White lining for the open bay over a robot's tray: back wall and roof in one. Heights from the ground, y rearward from the middle.

It closes the front shell's edge. In side view this edge leans back 7.6 degrees through y -122 at 360, curves rearward with radius 115 at the foot (from height 212) and radius 70 under the top. The half width falls from 194 at the foot to about 165 above. Below lies a deck, 286 high at y = 0, falling 5.5 degrees rearward. The top cover's rim is 745 high at y = 0, rising 8.7 degrees. The roof ends with this rim: at y 203.5 in the middle, with corners of radius 60 centred on x ±110, y 138.

Fixings: M4 threads at x ±52, at (y -96.2, height 385) and (y -62.1, height 640). Above the roof is a plate, 765.2 to 770 high, with its rear edge at y 176, 124 wide.

Tray arms pass at x ±118.2, 6.35 thick, 438 to 455.5 high. Knocks and wiping only. 1,500 yearly.

A doubly curved visible skin with hidden fixings calls for injection moulding; white ABS, 2.5 mm thick, needs no paint. It fits from the rear, so everything on it draws that way.

The section is an arch that stands up to 30 mm into the bay, which stiffens the long wall. Four wells reach down to the M4 seats and leave the screw heads sunk.

The roof's end has no screws that could be seen. Four ribs there carry jaws that slide 7 mm over the plate's rear edge, with 0.2 mm of play above it. Along the sides, three ribs each reach 5 mm behind the front shell and keep the 0.5 mm seam flush.

The arms pass through two openings of 9.35 x 20.5 mm, 1.5 mm clear all round. The lower edge stops 0.3 mm above the deck.

The model, in CadQuery:

```python
"""Bay liner."""

import math
import cadquery as cq


def sin(degrees):
    return math.sin(math.radians(degrees))


def cos(degrees):
    return math.cos(math.radians(degrees))


def tan(degrees):
    return math.tan(math.radians(degrees))


SIDES = (1, -1)
WALL, SEAM, DRAFT = 2.5, 0.5, 1.5  # all mouldings
THICK = 4.76
HEAVY = 6.35
CLEAR = {2.2: 2.6, 2.9: 3.4, 3: 3.4, 3.5: 4, 4: 4.5, 5: 5.5}  # clearance holes by screw size
CUP_D = 11  # wells for sunk screw heads
CROWN = 1100
BODY_ROWS = [
    (189, 0, 133, -164, 65, 135, 161, 65, 12),
    (212, 0, 132.5, -163.5, 65, 134.5, 160.5, 65, 12),
    (260, 0, 124, -162, 65, 127, 154, 65, 11),
    (300, 0, 115, -151, 70, 121, 149, 65, 9),
    (460, 0, 100, -108, 80, 117, 142, 65, 4),
    (610, 4, 98, -83, 74, 113, 165, 63, 1),
    (745, 8.7, 100, -71, 62, 110, 140, 60, 0.5),
    (786, 8.7, 93, -70, 60, 104, 134, 57, 0.5),
]
BAND_TOP = BODY_ROWS[1][0]
TOP_SLOPE = 8.7
RIM_Z = 745
LEDGE_GAP = 0.2
BACK_LEAN, BACK_Y, BACK_Z, FOOT_RADIUS, NECK_RADIUS = 7.6, -122, 360, 115, 70  # the edge of the bay
SHELF_Z = 286
SHELF_SLOPE = 5.5
LINER_ROWS = [(110, 194, 30, 26, 2), (147, 189, 30, 26, 2), (196, 184.6, 30, 26, 2), (325, 179.4, 30, 26, 2), (496, 168.8, 30, 26, 2),
              (539, 165.3, 29, 25, 5), (595, 163.2, 26, 22, 22), (630, 163.7, 24, 20, 32), (735, 167.8, 23, 18, 32), (790, 169.4, 15, 17, 32), (865, 169.4, 8, 12, 32)]
LINER_SCREWS, LINER_SCREW_X, LINER_WELL = (385, 640), 52, 25  # heights; seat behind the bay's edge
FINGER_T, FINGER_W, FINGER_L, FINGER_PLAY = 1.2, 7, 5, 0.5  # ribs that reach behind the next cover and keep the seam flush
LINER_FINGERS = (250, 380, 490)
LINER_HOOKS, HOOK_L, HOOK_H = (28, 54), 7, 4  # the liner's roof hangs on the neck plate
TUBE_X = 100
TUBE_W = 30
TRAY = (350, 300, 13)
TRAY_Z = 448
TRAY_LIP = 3
TRAY_FLOOR = TRAY_Z + TRAY[2] - TRAY_LIP
BRACE_Z = 438
PAN_PLATE_TOP, PAN_PLATE_Y = 770, (38, 176)


def bay_y(z):
    return BACK_Y + (z - BACK_Z) * tan(BACK_LEAN)


def top_z(y, z):
    return z + y * tan(TOP_SLOPE)


def meeting(line, z):
    """Where a leaning line y(z) meets the top's slope through height z."""
    y = line(z) / (1 - (line(1) - line(0)) * tan(TOP_SLOPE))
    return y, top_z(y, z)


UP = (0, 0, 1)
FORE = (0, -1, 0)
AFT = (0, 1, 0)
BAY_CORNER = meeting(bay_y, RIM_Z)
TUBE_OUT = TUBE_X + TUBE_W / 2
PAN_PLATE_Z = PAN_PLATE_TOP - THICK


def across(points, width=700):
    """A side profile (y, z) drawn out along x."""
    return cq.Workplane("YZ").polyline(points).close().extrude(width / 2, both=True)


def arcs(workplane, ring):
    """A closed outline of arcs, each through three points of the ring."""
    outline = workplane.moveTo(ring[0].x, ring[0].y)
    for k in range(1, len(ring) - 1, 2):
        outline = outline.threePointArc(ring[k], ring[k + 1])
    return outline.close()


def plan(fx, fy, fr, rx, ry, rr, bulge, inset=0):
    """Four corner arcs, joined by crowned front, sides and rear."""
    front, rear = cq.Vector(fx, fy), cq.Vector(rx, ry)
    nose = cq.Vector(0, fy + math.sqrt((CROWN - fr) ** 2 - fx**2))
    tail = cq.Vector(0, ry - math.sqrt((CROWN - rr) ** 2 - rx**2))
    span = (rear - front).Length
    way, side = (rear - front).normalized(), span**2 / (8 * bulge) + fr
    along = ((side - fr) ** 2 - (side - rr) ** 2 + span**2) / (2 * span)
    flank = front + way * along + cq.Vector(-way.y, way.x) * math.sqrt((side - fr) ** 2 - along**2)
    a, b, c, d = ((p - q).normalized() for p, q in ((front, nose), (front, flank), (rear, flank), (rear, tail)))

    def on(centre, radius, toward):
        return centre + toward.normalized() * (radius - inset)

    half = [on(front, fr, a), on(front, fr, a + b), on(front, fr, b), on(flank, side, b + c), on(rear, rr, c), on(rear, rr, c + d), on(rear, rr, d)]
    return [*half, on(tail, CROWN, cq.Vector(AFT)), *(cq.Vector(-p.x, p.y) for p in half[::-1]), on(nose, CROWN, cq.Vector(FORE)), half[0]]


def blend(rows, where):
    """A row between the given ones, on curves that never overshoot them."""
    steps = [b[0] - a[0] for a, b in zip(rows, rows[1:])]
    rates = [[(v - u) / h for u, v in zip(a, b)] for a, b, h in zip(rows, rows[1:], steps)]
    slopes = [rates[0], *([2 * p * q / (p + q) if p * q > 0 else 0 for p, q in zip(a, b)] for a, b in zip(rates, rates[1:])), rates[-1]]
    k = max(i for i in range(len(steps)) if i == 0 or rows[i][0] <= where)
    h, t = steps[k], (where - rows[k][0]) / steps[k]
    return [(1 + 2 * t) * (1 - t) ** 2 * a + t * (1 - t) ** 2 * h * p + t * t * (3 - 2 * t) * b + t * t * (t - 1) * h * q for a, b, p, q in zip(rows[k], rows[k + 1], slopes[k], slopes[k + 1])]


def well(seat, depth, inset, diameter=CUP_D):
    """A drafted well for a sunk screw, open aft of its seat. Grown by the wall, it is the cup behind it."""
    radius, length = diameter / 2 + inset, depth + inset
    return cq.Solid.makeCone(radius, radius + length * tan(DRAFT), length, cq.Vector(*seat) - cq.Vector(0, inset, 0), cq.Vector(AFT))


def bay(gap):
    """The open bay, drawn out along x; gap moves its edge into the bay."""
    foot = (bay_y(BAND_TOP), BAND_TOP)
    return (
        cq.Workplane("YZ")
        .polyline([(330, BAND_TOP), (330, top_z(330, RIM_Z)), BAY_CORNER, foot])
        .close()
        .offset2D(-gap)
        .extrude(350, both=True)
        .edges(cq.selectors.NearestToPointSelector((0, *BAY_CORNER)))
        .fillet(NECK_RADIUS - gap)
        .edges(cq.selectors.NearestToPointSelector((0, *foot)))
        .fillet(FOOT_RADIUS - gap)
    )


def arch(plane, half, rise, radius, lean, inset):
    """The liner's section: two round shoulders and a flat crown. An inset one reaches 1 past the base."""
    centre = cq.Vector(half - radius * cos(lean), -radius * sin(lean))
    sag = rise - centre.y - radius
    crown = (centre.x**2 + sag**2) / (2 * sag) + radius
    way, r, base = (centre - cq.Vector(0, rise - crown)).normalized(), radius - inset, -1 if inset else 0
    foot = cq.Vector(centre.x + math.sqrt(r**2 - (base - centre.y) ** 2), base)
    side = [foot, centre + ((foot - centre).normalized() + way).normalized() * r, centre + way * r]
    ring = [*side, cq.Vector(0, rise - inset), *(cq.Vector(-p.x, p.y) for p in side[::-1])]
    return arcs(cq.Workplane(plane), ring).val()


def bay_edge(run):
    """The plane across the bay's edge, so far along it from its foot at height 212; its y axis points into the bay."""
    foot_turn, neck_turn = 90 + BACK_LEAN, 90 - BACK_LEAN - TOP_SLOPE
    foot_lead, neck_lead = FOOT_RADIUS * tan(foot_turn / 2), NECK_RADIUS * tan(neck_turn / 2)
    straight = (BAY_CORNER[1] - BAND_TOP) / cos(BACK_LEAN) - foot_lead - neck_lead
    point, heading = cq.Vector(0, bay_y(BAND_TOP) + foot_lead, BAND_TOP), -90
    for length, radius in ((FOOT_RADIUS * math.radians(foot_turn), FOOT_RADIUS), (straight, 0), (NECK_RADIUS * math.radians(neck_turn), NECK_RADIUS), (400, 0)):
        step, run = min(run, length), max(run - length, 0)
        turn = math.degrees(step / radius) if radius else 0
        chord = 2 * radius * sin(turn / 2) if radius else step
        point, heading = point + cq.Vector(0, sin(heading + turn / 2), cos(heading + turn / 2)) * chord, heading + turn
    return cq.Plane(point, (1, 0, 0), (0, sin(heading), cos(heading)))


def liner_body(inset=0):
    first, last, count = LINER_ROWS[0][0], LINER_ROWS[-1][0], 44
    runs = [first + (last - first) * k / (count - 1) for k in range(count)]
    tail = (150, *BODY_ROWS[-2][3:-1], 2)
    body = cq.Workplane(obj=cq.Solid.makeLoft([arch(bay_edge(run), *blend(LINER_ROWS, run)[1:], inset) for run in runs]))
    rim = cq.Plane((0, 0, RIM_Z), (1, 0, 0), (0, -sin(TOP_SLOPE), cos(TOP_SLOPE)))
    within = arcs(cq.Workplane(rim).workplane(offset=-60), plan(*tail, inset + 0.3)).extrude(100)
    beyond = cq.Workplane(rim).workplane(offset=-50).center(0, 220).rect(500, 200).extrude(80).cut(within)
    body = body.cut(beyond)
    for z in LINER_SCREWS:
        for s in SIDES:
            body = body.cut(cq.Workplane(obj=well((s * LINER_SCREW_X, bay_y(z) + LINER_WELL, z), 15, inset)))
    return body


def rib(start, inner, outer, length):
    """A drafted rib between two x, from its tip on the start plane back along that plane's z."""
    width, growth = abs(outer - inner), 2 * length * tan(0.6)
    return (
        cq.Workplane(start)
        .center((inner + outer) / 2, 0)
        .rect(width, FINGER_T)
        .workplane(offset=length)
        .rect(width + growth, FINGER_T + growth)
        .loft(ruled=True)
    )


def liner_hooks():
    """Ribs in the roof's tail, and their jaws that slide over the neck plate's rear edge."""
    edge, top, low = PAN_PLATE_Y[1], PAN_PLATE_TOP + LEDGE_GAP, PAN_PLATE_Z - LEDGE_GAP
    throat = (edge + 1.5, top - 0.1)
    web = [(edge + 1.5, top + 2 * HOOK_H), (edge + 1.5, low), (edge - 30, low - 0.6), (edge - 30, low - 15), (edge + 34, low - 15), (edge + 34, top + 2 * HOOK_H)]
    jaw = [(edge + 20, top + HOOK_H), (edge - HOOK_L, top + HOOK_H - 0.5), (edge - HOOK_L, top + 0.8), (edge - HOOK_L + 3, top), throat, (edge + 20, throat[1])]
    ribs = [rib(cq.Plane((s * x, edge - 30, 0), UP, AFT), low - 20, top + 20, 70) for x in LINER_HOOKS for s in SIDES]
    return [[across(profile).intersect(blank) for blank in ribs] for profile in (web, jaw)]


flanks = [(cq.Plane(bay_edge(run).origin - cq.Vector(0, FINGER_L, 0), (1, 0, 0), AFT), blend(LINER_ROWS, run)[1]) for run in LINER_FINGERS]
webs, jaws = liner_hooks()

room = liner_body(WALL)
for tip, half in flanks:
    for s in SIDES:
        room = room.cut(rib(tip, s * (half - WALL - FINGER_W), s * (half + 5), 35))
for web in webs:
    room = room.cut(web)

shelf = cq.Plane((0, 0, SHELF_Z), (1, 0, 0), (0, sin(SHELF_SLOPE), cos(SHELF_SLOPE)))
above_shelf = cq.Workplane(shelf).workplane(offset=0.3).rect(1000, 1000).extrude(700)
liner = liner_body().cut(room).intersect(bay(SEAM)).intersect(above_shelf)
for tip, half in flanks:
    for s in SIDES:
        liner = liner.union(rib(tip, s * (half - WALL - FINGER_W), s * (half - WALL - FINGER_PLAY), FINGER_L + 2 * SEAM))
for jaw in jaws:
    liner = liner.union(jaw)
for z in LINER_SCREWS:
    liner = liner.cut(
        cq.Workplane("XZ", origin=(0, bay_y(z) + LINER_WELL, z))
        .pushPoints([(s * LINER_SCREW_X, 0) for s in SIDES])
        .circle(CLEAR[4] / 2)
        .extrude(4, both=True)
    )

# the tray arms pass here
arm_slots = (
    cq.Workplane("XZ", origin=(0, -60, 0))
    .pushPoints([(s * (TUBE_OUT + HEAVY / 2), (BRACE_Z + TRAY_FLOOR - WALL) / 2) for s in SIDES])
    .rect(HEAVY + 3, TRAY_FLOOR - WALL - BRACE_Z + 3)
    .extrude(40)
    .edges("|Y")
    .fillet(1.5)
)
liner = liner.cut(arm_slots)

result = liner
```
